An outdoor generator set draws its cooling air between four upright sound splitters. Each splitter is a block of rock wool between two skins. Design the skin; we need 1,600 a year.

Datum: the splitter's middle, x along the air, z up from the lower cap's underside.

- **Caps:** channels closing the splitter at z = 0 and z = 1,914, 158.4 mm wide over their flanges and 168 mm long. The flanges are 40 mm high, with 4.1 mm rivet holes at x = ±60, 22 mm from each end.
- **Air:** 7.5 m³/s of damp outside air at about 5 m/s. Splitters stand 306 mm apart, and at least 145 mm must stay free between them.
- **Room along the air:** x = ±145.
- **Wool:** wrapped in glass tissue, cut to suit the skins, put in before the second skin closes the splitter.
- Sound must reach the wool over nearly the whole height.

The skin is half of the splitter's shell, so the wool can be laid in before the other half goes on. Its hole pattern and both ends are symmetrical, so one piece serves either side.

It is laser-cut from 0.8 mm galvanised sheet, which stands damp air without paint, and folded twice. Over the 158.4 mm caps, two skins make 160 mm and leave 306 − 160 = 146 mm for the air.

The side is 180 mm long, enough to cover the caps' flanges. At each end the sheet slopes in over 45 mm almost to the middle, so the air does not meet a square face. The whole skin is 270 mm long.

Sound enters through 65 slots of 10 × 120 mm. They open 78,000 of 343,800 mm², or 23% of the side. The slots stop 17 mm short of the caps' flanges, which leaves whole sheet round the four rivets. The skin is 1,910 mm high, 2 mm short of the splitter at each end, so the caps carry the weight.

CAD program (CadQuery, mm):

```python
"""Splitter skin."""

import math
import cadquery as cq

RIVET_HOLE = 4.1
WALL_H = 1920
SKIN = 1.5  # sheet of the housing above and below the splitter; this skin's own is SPLITTER_SKIN
SPLITTER_T, SPLITTER_L, SPLITTER_NOSE, SPLITTER_SKIN, SPLITTER_BEND, SPLITTER_CAP = 160, 180, 45, 0.8, 6, 40
SPLITTER_H = WALL_H - 4 * SKIN
SPLITTER_RIVETS = (-60, 60)
SPLITTER_RIVET_Z = 22
PERFORATION, PERFORATION_PITCH = (10, 120), (32, 140)

half = SPLITTER_T / 2
slope = math.atan2(half - 1, SPLITTER_NOSE)
outer, inner = SPLITTER_BEND + SPLITTER_SKIN, SPLITTER_BEND
bend_x, bend_y = SPLITTER_L / 2 - outer * math.tan(slope / 2), half - outer
tip_x = SPLITTER_L / 2 + SPLITTER_NOSE
back_x, back_y = tip_x - SPLITTER_SKIN * math.sin(slope), 1 - SPLITTER_SKIN * math.cos(slope)


def on_bend(side, radius, angle):
    """A point on the right (1) or left (-1) bend, at an angle from the top."""
    return side * (bend_x + radius * math.sin(angle)), bend_y + radius * math.cos(angle)


# folded sheet
skin = (
    cq.Workplane("XY", origin=(0, 0, 2))
    .moveTo(tip_x, 1)
    .lineTo(*on_bend(1, outer, slope))
    .threePointArc(on_bend(1, outer, slope / 2), on_bend(1, outer, 0))
    .lineTo(*on_bend(-1, outer, 0))
    .threePointArc(on_bend(-1, outer, slope / 2), on_bend(-1, outer, slope))
    .lineTo(-tip_x, 1)
    .lineTo(-back_x, back_y)
    .lineTo(*on_bend(-1, inner, slope))
    .threePointArc(on_bend(-1, inner, slope / 2), on_bend(-1, inner, 0))
    .lineTo(*on_bend(1, inner, 0))
    .threePointArc(on_bend(1, inner, slope / 2), on_bend(1, inner, slope))
    .lineTo(back_x, back_y)
    .close()
    .extrude(SPLITTER_H - 4)
)

rivet_holes = (
    cq.Workplane("XZ", origin=(0, half, 0))
    .pushPoints([(x, z) for x in SPLITTER_RIVETS for z in (SPLITTER_RIVET_Z, SPLITTER_H - SPLITTER_RIVET_Z)])
    .circle(RIVET_HOLE / 2)
    .extrude(2 * SPLITTER_SKIN)
)

columns = int((SPLITTER_L - 20) // PERFORATION_PITCH[0])
rows = int((SPLITTER_H - SPLITTER_CAP - 20) // PERFORATION_PITCH[1])
perforation = (
    cq.Workplane("XZ", origin=(0, half, SPLITTER_H / 2))
    .rarray(*PERFORATION_PITCH, columns, rows)
    .rect(*PERFORATION)
    .extrude(2 * SPLITTER_SKIN)
)

result = skin.cut(rivet_holes).cut(perforation)
```
